An upright on a robot arm's turntable carries the shoulder servo. Datum: turntable top y = 0; yaw axis x = 0; z = 0 is the upright plane through that axis, with the servo's ears on its +z side.

- Servo: output axis at x = -38.7, y = 76.5, pointing to -z. Case 65 x 30 mm, its long side leaning back 33° from vertical, its centre 16.5 mm below the output along that line. Ear holes 75 x 17 mm, M4. Each ear has a rib 1.2 wide and 3 high underneath.
- The upper arm turns behind z = -16. Its tail, 70 mm long from the output axis, swings down to y = 6.5.
- An angle bracket stands against z = 0, with M3 holes at x = 0 and ±19, y = 12.
- The turntable has M3 holes at x = ±9.5, z = -15, and a 3 mm dowel at x = 0, z = -15, standing 2 mm proud.
- Parked, the forearm rests on this part: its flat underside rises forward at 34.5°, 48.8 mm from the output axis.
- Stall torque 6.9 N m. The servo runs warm.
- Yearly need: one.

Stall torque acts in the plane of the plate: over ear holes 75 mm apart it is 92 N at each end. A flat print, laid on its servo face, puts the layers along that load. PETG stands the servo's heat better than PLA.

The plate is 6 mm thick and 55 mm wide across the lean. That leaves 12 mm of material on each side of the 65.5 x 30.5 mm window. Notches take the ears' ribs, so the ears lie flat, and hexagon pockets on the far side hold the M4 nuts.

The top is a half circle centred 21.2 mm beyond the output. Its crown, 48.7 mm from the axis, is where the parked forearm lands.

At the bottom the edges run upright for 17 mm, which gives the three bracket screws a broad foot. A heel 4 mm thick reaches back to z = -20 and takes the turntable's screws and dowel. The upper arm's tail passes 2.5 mm above it. With the bracket in front, the plate is held on both sides. A 3 mm fillet strengthens the heel's corner.

The model, in FreeCAD:

```python
"""Shoulder plate."""

import math
import FreeCAD as App
import Part
from FreeCAD import Vector

M3_CLEAR, M4_CLEAR = 3.4, 4.5
SUNK_HEAD = 6.72  # ISO 10642 M3
M4_FLATS = 7
NUT_POCKET = 3.5
FIT = 0.3  # in all, where a print is pushed together
PLAY = 0.2  # in all, round the dowel
LEAD_IN = 0.5
LARGE = dict(length=65, width=30, axis=16, ears=83, ear_t=4, pitch=75, across=17)
WINDOW_PLAY = 0.5
EAR_RIB_H = 3
RIB_RELIEF = 2  # the links' plates are notched for these ribs, so that the ears lie flat
SPINDLE_FLANGE_T = 5
DOWEL_D, DOWEL_L, DOWEL_X = 3, 10, 10  # ISO 2338
DISC_T = 3
ANGLE_FOOT_T = 4
ANGLE_SCREW_Y = 9
HEEL_L, HEEL_SCREW_X, HEEL_SCREW_Y = 20, 9.5, 15  # the plate's own foot, behind it
ROW_PITCH, ROW_Z = 19, 12  # the three screws at the plate's foot
PLATE_T = 6  # the links' plates
SHOULDER_W, LEAN, KNEE, SHOULDER_RISE = 55, 33, 17, 71
SHOULDER_CROWN = 21.2  # the parked forearm rests on it
DOWEL_TOP = DOWEL_L - SPINDLE_FLANGE_T - DISC_T  # above the turntable
SHOULDER_FOOT = SHOULDER_W / math.cos(math.radians(LEAN))


def grid(x, y):
    return [(i * x, j * y) for i in (-1, 1) for j in (-1, 1)]


def polar(radius, degrees):
    return Vector(radius * math.cos(math.radians(degrees)), radius * math.sin(math.radians(degrees)), 0)


def ear_holes(servo):
    """The two holes at the far end of the case, then the two at the lead's end."""
    return [(x + servo["axis"] - servo["length"] / 2, y) for x, y in grid(servo["pitch"] / 2, servo["across"] / 2)]


HEEL_SCREWS = [(-HEEL_SCREW_X, HEEL_SCREW_Y), (HEEL_SCREW_X, HEEL_SCREW_Y)]
DOWELS = [(DOWEL_X, -ANGLE_SCREW_Y), (0, HEEL_SCREW_Y)]  # one in the angle, one in the heel
ROW = [(k * ROW_PITCH, ROW_Z) for k in (-1, 0, 1)]
DOWN = Vector(0, 0, -1)
SERVO_ON_PLATE = App.Placement(Vector(0, KNEE, 0), App.Rotation(Vector(0, 0, 1), 90 + LEAN)) * App.Placement(
    Vector(SHOULDER_RISE, 0, 0), App.Rotation())


def rounded_rectangle(length, width, radius, centre):
    """A wire parallel to XY, with rounded corners."""
    arcs = []
    for i, j, start in ((1, 1, 0), (-1, 1, 90), (-1, -1, 180), (1, -1, 270)):
        corner = centre + Vector(i * (length / 2 - radius), j * (width / 2 - radius), 0)
        arcs.append(Part.Arc(*[corner + polar(radius, start + a) for a in (0, 45, 90)]))
    edges = []
    for k, arc in enumerate(arcs):
        edges.append(arc.toShape())
        edges.append(Part.LineSegment(arc.EndPoint, arcs[(k + 1) % 4].StartPoint).toShape())
    return Part.Wire(edges)


def ear_ribs(servo, width, deeper=0):
    """The wedges that stiffen a servo's two ears, below z = 0; wider and deeper, their notches."""
    ear, case = servo["ears"] / 2, servo["length"] / 2
    profile = [(-ear, 0), (-case, -EAR_RIB_H), (case, -EAR_RIB_H), (ear, 0), (ear, servo["ear_t"]), (-ear, servo["ear_t"])]
    points = [Vector(x + servo["axis"] - case, -width / 2, z - deeper) for x, z in profile]
    return Part.Face(Part.makePolygon(points + points[:1])).extrude(Vector(0, width, 0))


def servo_seat(servo, hole, flats):
    """The case's window with its lead-in, the ribs' notches, the four ear holes and their nuts' pockets, about the output's axis, through a link's plate."""
    middle = servo["axis"] - servo["length"] / 2
    length, width = servo["length"] + WINDOW_PLAY, servo["width"] + WINDOW_PLAY
    window = Part.Face(rounded_rectangle(length, width, 0.8, Vector(middle, 0, 0))).extrude(Vector(0, 0, -PLATE_T))
    lead_in = Part.makeLoft([
        rounded_rectangle(length + 2 * wider, width + 2 * wider, 0.8 + wider, Vector(middle, 0, z))
        for z, wider in ((0, LEAD_IN), (-LEAD_IN, 0))
    ], True, True)
    parts = [lead_in, ear_ribs(servo, RIB_RELIEF, FIT)]
    corner_radius = (flats + FIT) / 2 / math.cos(math.radians(30))
    for x, y in ear_holes(servo):
        parts.append(Part.makeCylinder(hole / 2, PLATE_T, Vector(x, y, -PLATE_T)))
        points = [Vector(x, y, -PLATE_T) + polar(corner_radius, 30 + 60 * k) for k in range(6)]
        parts.append(Part.Face(Part.makePolygon(points + points[:1])).extrude(Vector(0, 0, NUT_POCKET)))
    return window.multiFuse(parts)


def pocket(diameter, depth):
    """A round seat from z = 0 downward, with a lead-in."""
    seat = Part.makeCylinder(diameter / 2, depth, Vector(0, 0, 0), DOWN)
    return seat.fuse(Part.makeCone(diameter / 2 + LEAD_IN, diameter / 2, LEAD_IN, Vector(0, 0, 0), DOWN))


def break_edges(part, z, size=0.4):
    """The outer edges of the flat face at height z, chamfered."""
    return part.makeChamfer(size, [e for e in part.Edges if abs(e.CenterOfMass.z - z) < 0.01])


half = SHOULDER_FOOT / 2
right, crown, left = [SERVO_ON_PLATE.multVec(Vector(SHOULDER_CROWN, 0, 0) + polar(SHOULDER_W / 2, a)) for a in (-90, 0, 90)]
outline = Part.makePolygon([left, Vector(-half, KNEE, 0), Vector(-half, 0, 0), Vector(half, 0, 0), Vector(half, KNEE, 0), right])
outline = Part.Wire(outline.Edges + [Part.Arc(right, crown, left).toShape()])
plate = Part.Face(outline).extrude(Vector(0, 0, -PLATE_T))
plate = break_edges(plate, 0)

heel = Part.makeBox(SHOULDER_FOOT, ANGLE_FOOT_T, HEEL_L - PLATE_T, Vector(-half, 0, -HEEL_L))
plate = plate.fuse(heel).removeSplitter()
inner_corner = Vector(0, ANGLE_FOOT_T, -PLATE_T)
plate = plate.makeFillet(3, [e for e in plate.Edges if e.CenterOfMass.distanceToPoint(inner_corner) < 0.01])

for x, y in ROW:
    plate = plate.cut(Part.makeCylinder(M3_CLEAR / 2, PLATE_T, Vector(x, y, -PLATE_T)))
plate = plate.cut(servo_seat(LARGE, M4_CLEAR, M4_FLATS).transformed(SERVO_ON_PLATE.toMatrix()))

for x, y in HEEL_SCREWS:
    top = Vector(x, ANGLE_FOOT_T, -y)
    screw = Part.makeCylinder(M3_CLEAR / 2, ANGLE_FOOT_T, top, Vector(0, -1, 0))
    sink = Part.makeCone(SUNK_HEAD / 2, M3_CLEAR / 2, (SUNK_HEAD - M3_CLEAR) / 2, top, Vector(0, -1, 0))
    plate = plate.cut(screw.fuse(sink))

x, y = DOWELS[1]
dowel_seat = App.Placement(Vector(x, 0, -y), App.Rotation(Vector(1, 0, 0), 90))
plate = plate.cut(pocket(DOWEL_D + PLAY, DOWEL_TOP + LEAD_IN).transformed(dowel_seat.toMatrix()))

result = plate
Part.show(result)
```
